A 28 mm bundle of cables lies in a channel along a robot's arm and runs in under a cover. Close the place where it enters, so that chips and splashes of water-mixed coolant stay out. No neat oil or grease gets there.

A groove crosses the channel at that point. Along the cables it is 12.1 mm long at its floor and 14.5 mm at the top. Across them it is 67.1 mm wide at its floor and 69.5 mm at the top. The cover's underside closes it 46.25 mm above the floor. The bundle runs through the middle of this opening.

The cables are already plugged in at both ends when the closure goes on, and it must come off again for service. The cables hardly move here, as they are tied on both sides. We need 1,500 a year.

A soft block that fills the groove seals without screws or glue. I cut it from 12 mm EPDM, which stands water and ageing; its weakness is oil, so the small share in the coolant calls for a soak test. A steel-rule die is cheap and gives the whole outline and the hole in one stroke, so no mould is needed.

The outline follows the tapered opening but is 1.6 to 1.8 mm larger on every side. When the cover goes down, the rubber is squeezed all round, and this also closes the 28 mm hole onto the bundle. The 12 mm thickness just fits between the groove's walls at the floor and leaves about 1.3 mm on each side at the top, where the squeezed rubber can bulge.

A knife slit from the hole to the edge lets the block go over cables that are already plugged in. The groove's walls hold it against sliding along them.

The block alone would not keep splashes out: it closes round the bundle, but not between the cables. Round cables leave about a fifth of the 28 mm circle open, some 120 mm², and the rubber reaches only the outer part of that. So I fill these gaps with non-hardening putty that stands the coolant, and holds no oil that would swell the EPDM. Before the block goes on, the fitter spreads the cables at the groove, lays putty between them over 30 mm of their length, presses them together again and wipes the putty flush with the bundle. Putty pressed on from outside would miss the inner gaps. It takes about 4 cm³ a robot, and can be picked out again for service. The soak test takes in the putty too, laid against the rubber and a piece of each cable.

The part in FreeCAD (millimetres):

```python
"""Arm grommet. The origin lies on the hole's axis, 23.125 above the groove's floor; x runs across the cables, y up from the floor and z along the cables."""

import math
import FreeCAD as App
import Part
from FreeCAD import Vector

DRAFT = 1.5
SLOPE = math.tan(math.radians(DRAFT))
GASKET_GAP = 1.25
ARM_BACK = 205
CHANNEL_FLOOR = 160
GROMMET_THICK = 12
GROMMET_BORE = 28
GROMMET_SQUEEZE = 1.6
GROOVE_HALF = 35  # across the arm's cable channel
CORNER_RADIUS = 1


def harness_grommet(floor, top, half):
    """Soft rubber that shuts an opening round the harness. The knife slit by which it goes over the cables is left off"""
    # The opening's sides move out by the squeeze, square to themselves
    side = GROMMET_SQUEEZE / math.cos(math.radians(DRAFT))
    x_floor = floor + side - GROMMET_SQUEEZE * SLOPE
    x_top = top + side + GROMMET_SQUEEZE * SLOPE
    y = half + GROMMET_SQUEEZE

    outline = Part.makePolygon([
        Vector(-x_floor, -y, 0),
        Vector(x_floor, -y, 0),
        Vector(x_top, y, 0),
        Vector(-x_top, y, 0),
        Vector(-x_floor, -y, 0),
    ])
    blank = Part.Face(outline).extrude(Vector(0, 0, GROMMET_THICK))
    corners = [e for e in blank.Edges if e.BoundBox.ZLength > GROMMET_THICK / 2]
    blank = blank.makeFillet(CORNER_RADIUS + GROMMET_SQUEEZE, corners)
    return blank.cut(Part.makeCylinder(GROMMET_BORE / 2, GROMMET_THICK + 2, Vector(0, 0, -1)))


half = (ARM_BACK + GASKET_GAP - CHANNEL_FLOOR) / 2
floor = GROOVE_HALF - 2 * half * SLOPE

# Putty fills the gaps between the cables over 30 mm at the groove; it goes in before this block, and is left off here.
result = harness_grommet(floor, GROOVE_HALF, half)
Part.show(result)
```
